This head closes a 25 mm air cylinder, guides its rod and stops its piston. Measured from the face that the piston strikes: air enters from the side, centred 2.5 mm up, where an undercut widens the bore to 26 mm and ends 4.3 mm up; the bore widens at 20° a side from 6.9 mm up, to a 26 mm mouth; a circlip lies across at 9 mm. The rod is 6.98 mm thick and runs in a bought bush, 9.04 mm outside and 5 mm long. O-rings of 22 × 1.5 mm and 6.5 × 1.5 mm seal bore and rod. The piston strikes with up to 393 N at 8 bar, and air pushes the head toward the circlip with 362 N. The yearly quantity is 4,000.

Rod and bore must share one axis, so I turn the head from 6061 bar with the bush seat, both grooves and the outer land in one chucking.

The lowest 3.5 mm is only 20 mm across. That leaves a 3 mm ring of space where the air enters, even with the piston against the head. The outer groove starts 4.5 mm up, so its seal meets the bore above the undercut. Above it a land of 24.94 mm centres the head in the bore. A conical rim, 25.9 mm across, stops on the bore's cone when the head is pushed in, with 0.15 mm of float under the circlip.

The outer groove squeezes its cord by 20%, the rod's groove by 16%. The bush is pressed in from above by 0.04 mm and ends flush with the top. A 1 mm web separates its seat from the rod seal.

The part in CadQuery (millimetres):

```python
"""Cylinder head."""

from math import radians, tan
import cadquery as cq

EDGE = 0.3  # broken edges and lead-ins
LEAD = 20
COAT = 0.025  # hard anodising closes the housing's bores and slots by so much; they are drawn as machined


def ramp(d0, d1, angle=LEAD):
    """Length of a cone between two diameters."""
    return abs(d1 - d0) / 2 / tan(radians(angle))


BORE_D, MOUTH_D, LEAD_Z = 25, 26, 47.9  # H7; the seals pass the mouth untouched and are squeezed by the cone above LEAD_Z
CLIP_Z = 50
HEAD_D, HEAD_H, NOSE_D, NOSE_H, HEAD_LEAD, RIM_D = 24.94, 9, 20, 3.5, 0.5, 25.9
HEAD_FLOAT = 0.15  # between the circlip and the bore's cone, which stops the head as it is pushed in
HEAD_GROOVE_D = 22.6
HEAD_GROOVE_Z = 4.5
GROOVE_W = 2
ROD_GROOVE_D = 9.5
ROD_GROOVE_Z = 1
ROD_HOLE_D = 7.2
ROD_BUSH_D = 9
ROD_BUSH_L = 5
HEAD_Z = CLIP_Z - HEAD_H
RIM_Z = LEAD_Z + ramp(BORE_D + COAT, RIM_D) + HEAD_FLOAT - HEAD_Z


def turned(points):
    """A solid of revolution about Z from (diameter, z) corners."""
    return (
        cq.Workplane("XZ")
        .polyline([(d / 2, z) for d, z in points])
        .close()
        .revolve(360, (0, 0, 0), (0, 1, 0))
    )


seat = HEAD_H - ROD_BUSH_L
head = turned([
    (ROD_HOLE_D, 0), (NOSE_D - 2 * HEAD_LEAD, 0), (NOSE_D, HEAD_LEAD), (NOSE_D, NOSE_H), (HEAD_D - 2 * EDGE, NOSE_H),
    (HEAD_D, NOSE_H + EDGE), (HEAD_D, RIM_Z - ramp(HEAD_D, RIM_D)), (RIM_D, RIM_Z), (RIM_D, HEAD_H),
    (ROD_BUSH_D + 2 * EDGE, HEAD_H), (ROD_BUSH_D, HEAD_H - EDGE), (ROD_BUSH_D, seat), (ROD_HOLE_D, seat)])
head_groove = (
    cq.Workplane("XY", origin=(0, 0, HEAD_GROOVE_Z))
    .circle(MOUTH_D / 2)
    .circle(HEAD_GROOVE_D / 2)
    .extrude(GROOVE_W)
)
rod_groove = (
    cq.Workplane("XY", origin=(0, 0, ROD_GROOVE_Z))
    .circle(ROD_GROOVE_D / 2)
    .extrude(GROOVE_W)
)

result = head.cut(head_groove).cut(rod_groove)
```
